A walk-behind crane is steered by a tiller that also lifts through 55°. Two cheeks, 51 mm apart, carry its pivot pin. Positions are from the pin's axis, backward and up.

- Hub: a vertical steel flat 38 mm ahead of the pin, from 35 mm below it to 28 mm above.
- Pin: 20 mm. A locking plate on one cheek is anchored by an M6 screw 28 mm from the pin's centre.
- The tiller's root is a 50 mm square block reaching 75 mm behind the pin, level when down.
- A stop bar between the cheeks, 25 mm deep and 10 mm thick, has its top 25 mm below the pin and starts 13 mm behind it.
- An M12 × 1 proximity sensor must see the block in mid-swing, and lose it at least 5° before either end.
- Load: 300 N sideways at the grips, 0.7 m behind the pin.

Quantity: 40 a year.

The side load makes 300 N × 0.7 m = 210 N m. Across cheeks whose middles are 61 mm apart, that is a push and pull of 3.4 kN. On a 20 mm pin in 10 mm plate it presses with 17 MPa, so laser-cut S355 is ample and welds well to the hub.

The front edge covers the whole 63 mm of the hub's flat. The lower edge runs back to 40 mm behind the pin, so the stop bar is welded along its full depth.

The sensor's place follows from the swing. It sits at 27.5°, halfway, and 82 mm from the pin. The block's half-width of 25 mm covers its centre for asin(25/82) = 17.8° either way, from 10° to 45°. Its face is 12 mm wide, and the block leaves that wholly at asin(31/82) = 22.2°, which is 5.3° before either end. At 68 mm the face would lie within the block's 75 mm, but be clear only at asin(31/68) = 27.1°, 0.4° before either end, so the sensor might still see the block within the last 5°.

At 82 mm the face lies from 76 to 88 mm behind the pin, where a 75 mm block would miss it. So the tiller's designer is asked to let the block reach 90 mm behind the pin, and to shorten the tube behind it by 15 mm, which keeps the grips where they are. The cheeks are cut only once that is agreed. The cheek's upper rear corner grows into a 16 mm radius round the sensor's thread.

Both cheeks are cut alike, with sensor and anchor threads, though only one uses them. The pin holes are reamed in line after welding, so that the pin runs true.

The model, in CadQuery:

```python
"""Tiller cheek."""

import math
import cadquery as cq

PLATE = 10
PROBE_THREAD = 12
SMALL_PIN = 20
SMALL_KEEPER_REACH = 28
SMALL_KEEPER_ANCHOR = 6
HUB_Z = 1025
HUB_HEIGHT = 85
HUB_FLAT = 34
TILLER_Z = 1082
TILLER_PIN_Y = 72
TILLER_RANGE = 55
KNUCKLE = 50
TILLER_SENSED = 82  # the block is clear of the sensor's whole face 5 degrees before either end; it must reach 90 behind the pin
TILLER_KEEPER_WAY = 120


def polar(radius, angle, about=(0, 0)):
    return about[0] + radius * math.cos(math.radians(angle)), about[1] + radius * math.sin(math.radians(angle))


def lobes(*circles):
    """The outline of a belt laid anticlockwise round circles (x, y, radius); a radius of 0 is a sharp corner."""
    normals = [math.degrees(math.atan2(b[1] - a[1], b[0] - a[0]) - math.acos((a[2] - b[2]) / math.dist(a[:2], b[:2]))) for a, b in zip(circles, circles[1:] + circles[:1])]
    outline = cq.Workplane("XY")
    for k, (x, y, radius) in enumerate(circles):
        wrap = (normals[k] - normals[k - 1]) % 360
        start, middle, end = (polar(radius, normals[k - 1] + wrap * part, (x, y)) for part in (0, 0.5, 1))
        outline = outline.lineTo(*start) if k else outline.moveTo(*start)
        if radius:
            outline = outline.threePointArc(middle, end)
    return outline.close()


TILLER_SENSOR_AT = polar(TILLER_SENSED, TILLER_RANGE / 2)

root, low, high = HUB_FLAT - TILLER_PIN_Y, -KNUCKLE / 2 - PLATE, HUB_Z + HUB_HEIGHT - TILLER_Z
cheek = (
    lobes((root, low, 0), (40, low + 10, 10), (*TILLER_SENSOR_AT, 16), (root, high, 0))
    .extrude(PLATE)
    .faces(">Z")
    .workplane(origin=(0, 0, 0))
    # The hole for the pin, and the tapped hole for its keeper, the locking plate.
    .pushPoints([(0, 0)])
    .hole(SMALL_PIN)
    .pushPoints([polar(SMALL_KEEPER_REACH, TILLER_KEEPER_WAY)])
    .hole(SMALL_KEEPER_ANCHOR)
    .pushPoints([TILLER_SENSOR_AT])
    .hole(PROBE_THREAD)
)

result = cheek
```
